- Lower body of a microscope's viewing head; it holds the main prism and the plate that carries two eyetubes.
- Datum: optical axis (x rearward) and the underside (z = 0).
- Below: a round flange, 72 mm across, with three M3 screws on a 13 mm radius. The light beam is up to 18 mm wide.
- Eyetube plate: 122 x 46 mm, on a 45 degree face through x = -53, z = 48.5, facing forward and up. It extends 28.5 mm down the slope from there and 17.5 mm up. M3 at ±56.5 across, 23 down and 9.3 up.
- Strap: 21 mm wide, runs over the middle of the eyetube plate and down onto the surface that adjoins the face's upper edge, square to it. One M2 screw holds it there, on the centre line, 5.5 mm behind the face.
- Prism: 22 mm wide, x = -20.5 to 11, 28 mm high, underside at z = 4.5. That underside reflects and needs air below it.
- Cover: meets this part at z = 28 behind x = -24. Two pillars stand at (0, ±16.5), M3, on the level of the prism's underside.
- Hands push the eyetubes with up to 10 N. Dark inside. 4,000 a year.

The two eyes stay aligned only if prism and eyetube plate keep their angle, so one rigid piece carries both. It is die cast in A380 with 3 mm walls, drawn along the sloping face, with a slide square to that face.

Casting alone is not accurate enough for optics. The underside, the 45 degree face and the prism's seat therefore carry 0.5 mm of stock and are milled.

The prism lies in a shallow milled seat across the floor. A window, 23 x 16 mm, is cut below it; the glass rests on the margins and its reflecting face sees air.

From 122 mm at the face the body narrows to about 90 mm at the rear, which saves metal. Four corner posts take the plate's screws. The inside is painted matt black.

CAD program (build123d, mm):

```python
"""Head housing. The optical axis is the z axis; the underside, the brief's z = 0, lies at z = 249.5 here."""

from functools import cache
from math import cos, radians, sin, tan
from build123d import *

CUT = Mode.SUBTRACT
UP = (0, 0, 1)
DOWN = (0, 0, -1)
NEAR = (0, -1, 0)
SIDES = (-1, 1)
PLAY = 0.05  # running fits and glue lines
STOCK = 0.5  # on cast faces that are machined
PITCH = {2: 0.4, 2.5: 0.45, 3: 0.5, 4: 0.7, 5: 0.8}
ACROSS = Plane.XZ  # outlines in (x, z); its normal is -y


def polar(r, angle, *z):
    return (r * cos(radians(angle)), r * sin(radians(angle)), *z)


def outline(points):
    """A face that looks up, through corners (x, y) or (x, y, radius)."""
    if sum(a[0] * b[1] - b[0] * a[1] for a, b in zip(points, [*points[1:], points[0]])) < 0:
        points = points[::-1]
    corners = []
    for before, (x, y, *r), after in zip([points[-1], *points], points, [*points[1:], points[0]]):
        at = Vector(x, y)
        a, b = ((Vector(p[:2]) - at).normalized() for p in (before, after))
        half = radians(a.get_angle(b) / 2)
        corners.append([at + a * (r[0] / tan(half)), at + (a + b).normalized() * (r[0] / sin(half) - r[0]), at + b * (r[0] / tan(half))] if r else [at])
    edges = []
    for corner, following in zip(corners, [*corners[1:], corners[0]]):
        edges += [Edge.make_three_point_arc(*corner)] if len(corner) == 3 else []
        edges += [Edge.make_line(corner[-1], following[0])]
    return Face(Wire(edges))


def prism(points, start, end, draft=0, on=Plane.XY, mode=Mode.ADD, blend=0):
    """Extrudes an outline from start to end, narrowing by the draft; blend rounds the edges at the end."""
    way = 1 if end > start else -1
    face, length = outline([(x, way * y, *r) for x, y, *r in points]), (0, 0, abs(end - start))
    solid = Solid.extrude_taper(face, length, draft) if draft else Solid.extrude(face, length)
    if blend:
        solid = solid.fillet(blend, solid.faces().sort_by(Axis.Z)[-1].edges())
    return add(Plane(on.offset(start).origin, on.x_dir, on.z_dir * way) * solid, mode=mode)


def block(x, y, z, draft=0, r=0, on=Plane.XY, mode=Mode.ADD, blend=0):
    corner = (r,) if r else ()
    return prism([(x[i], y[j], *corner) for i, j in ((0, 0), (1, 0), (1, 1), (0, 1))], *z, draft, on, mode, blend)


def drilled(at, along, d, depth, **more):
    return dict(at=tuple(at), along=tuple(along), d=d, depth=depth, **more)


def tapped(at, along, size, length):
    return drilled(at, along, round(size - PITCH[size], 2), length + 2 * PITCH[size], tap=size, tap_depth=length)


def holes(rows):
    tools = []
    for h in rows:
        d, depth = h.get("ream", h["d"]), h["depth"]
        side = [(h["tap"], 0), (h["tap"], h["tap_depth"]), (d, h["tap_depth"])] if "tap" in h else [(d, 0)]
        if "countersink" in h:
            side = [(h["countersink"], 0), (d, (h["countersink"] - d) / 2)]
        section = outline([(0, -0.5), (side[0][0] / 2, -0.5), *((d / 2, z) for d, z in side), (d / 2, depth), (0, depth + 0.3 * d)])
        tools.append(Plane(h["at"], z_dir=h["along"]) * Solid.revolve(ACROSS * section, 360, Axis.Z))
    add(tools, mode=CUT)


FACE = Plane((-53, 0, 298), x_dir=NEAR, z_dir=(-1, 0, 1))
FACE_U, FACE_W, FACE_DEPTH = (-28.5, 17.5), 61, 17
HEAD_Z, HEAD_REAR, HEAD_W, HEAD_WALL, SEAM_Z, ROOF_T = (249.5, 298), 41.5, 46.5, 3, 277.5, 4
SEAM_X, CHIN_X, WAIST_X = (-23.7, -24.3), -45, -7.5
PILLAR_Y = 16.5
PILLAR_H = 40
HEAD_BORE = 18
HEAD_FLOOR = HEAD_Z[1] - ROOF_T - PILLAR_H
RIDGE = [(x, HEAD_FLOOR + STOCK + z) for x, z in ((13, 0), (17, 3.8), (21, 0))]
PRISM_X, PRISM_SEAT_W, SEAT_R = (-20.5, 11), 21, 4.8  # the prism lies in a milled seat across the floor
PRISM_WINDOW = ((-19, 4), (-8, 8))  # air under the face where it reflects
RING_SCREWS = [polar(13, a) for a in (0, 120, 240)]
GUIDE_SCREWS = [(side * 56.5, u) for side in SIDES for u in (-23, 9.3)]
STRAP_TOP = -5.5


def on_face(x, u, n):
    return FACE.from_local_coords((x, u, n))


def side_view(u, n):
    p = on_face(0, u, n)
    return (p.X, p.Z)


@cache
def head_body(wall=0):
    """The outside of housing and cover together, or the room in them."""
    low, high = FACE_U[0] + wall, FACE_U[1] - wall
    bottom, top, lip = (HEAD_FLOOR + STOCK, HEAD_Z[1] - ROOF_T, 0.6) if wall else (HEAD_Z[0] - STOCK, HEAD_Z[1], 0)
    brow = side_view(high - lip, 0)
    profile = [side_view(high, wall + STOCK), side_view(low, wall + STOCK), side_view(low + lip, wall / 3 - FACE_DEPTH), (CHIN_X + wall / 2, bottom), (HEAD_REAR - 1 - wall, bottom),
               (HEAD_REAR - wall, top), (brow[0] + brow[1] - top, top)]
    crease = side_view(0, -FACE_DEPTH)
    crease_x = crease[0] + SEAM_Z - crease[1] - wall / 2
    plan = [(-150, -1), (-150, FACE_W - wall + 0.5), (crease_x, FACE_W - wall - 0.3), (WAIST_X - wall / 2, HEAD_W - wall), (150, HEAD_W - wall - 5), (150, -1)]
    lean = Vector(1, 0.02, 1)
    with BuildPart() as half:
        add(Solid.extrude(Pos(Vector(0, 0, SEAM_Z) - lean * 40) * outline(plan), lean * 80))
        prism(profile, 0, -70, on=ACROSS, mode=Mode.INTERSECT)
    with BuildPart() as body:
        add([half.part, half.part.mirror(Plane.XZ)])
        if not wall:
            fillet(body.edges().filter_by(lambda e: e.center().X > HEAD_REAR - 2 and abs(e.center().Y) > 30), 1.5)
    return body.part


SEAM = [(SEAM_X[0], SEAM_Z), (100, SEAM_Z), (100, SEAM_Z + 41), (2 * SEAM_X[1] - SEAM_X[0], SEAM_Z + 41)]  # round the cover
RING_HOLES = [drilled((0, 0, HEAD_Z[0]), UP, HEAD_BORE, 6), *(tapped((*p, HEAD_Z[0]), UP, 3, 8) for p in RING_SCREWS)]
PILLAR_HOLES = [tapped((0, side * PILLAR_Y, HEAD_FLOOR), DOWN, 3, 6) for side in SIDES]
FACE_HOLES = [tapped(on_face(*p, 0), -FACE.z_dir, 3, 7) for p in GUIDE_SCREWS]
BROW_HOLES = [tapped(on_face(0, FACE_U[1], STRAP_TOP), -FACE.y_dir, 2, 4.5)]
HOUSING_HOLES = [*RING_HOLES, *PILLAR_HOLES, *FACE_HOLES, *BROW_HOLES]


@cache
def head_room():
    """The room in the housing, less its screw posts, the lip under the brow and a ridge across the floor."""
    with BuildPart() as room:
        add(head_body(HEAD_WALL))
        for x, u in GUIDE_SCREWS:
            dx, du = (x / abs(x), u / abs(u))
            block((x - 3.4 * dx, x + 12 * dx), (u - 3.8 * du, u + 12 * du), (-27, STOCK), 1.3, 3, FACE, CUT)
        lip = FACE_U[1] - HEAD_WALL - 0.6
        for points in ([side_view(lip, -19), side_view(lip - 0.3, -30), (SEAM_X[0] + 2, HEAD_Z[1])], RIDGE):
            prism(points, -70, 70, on=ACROSS, mode=CUT)
    return room.part


@cache
def cast_head_housing():
    with BuildPart() as housing:
        add(head_body())
        prism(SEAM, -70, 70, on=ACROSS, mode=CUT)
        add(head_room(), mode=CUT)
    return housing.part


with BuildPart() as housing:
    add(cast_head_housing())
    split(bisect_by=Plane.XY.offset(HEAD_Z[0]), keep=Keep.TOP)
    split(bisect_by=FACE, keep=Keep.BOTTOM)
    block((PRISM_X[0] - PLAY, PRISM_X[1] + PLAY), (-PRISM_SEAT_W, PRISM_SEAT_W), (HEAD_FLOOR, HEAD_FLOOR + STOCK), r=SEAT_R, mode=CUT)
    block(*PRISM_WINDOW, (HEAD_Z[0], HEAD_FLOOR), r=SEAT_R, mode=CUT)
    holes(HOUSING_HOLES)

result = housing.part
```
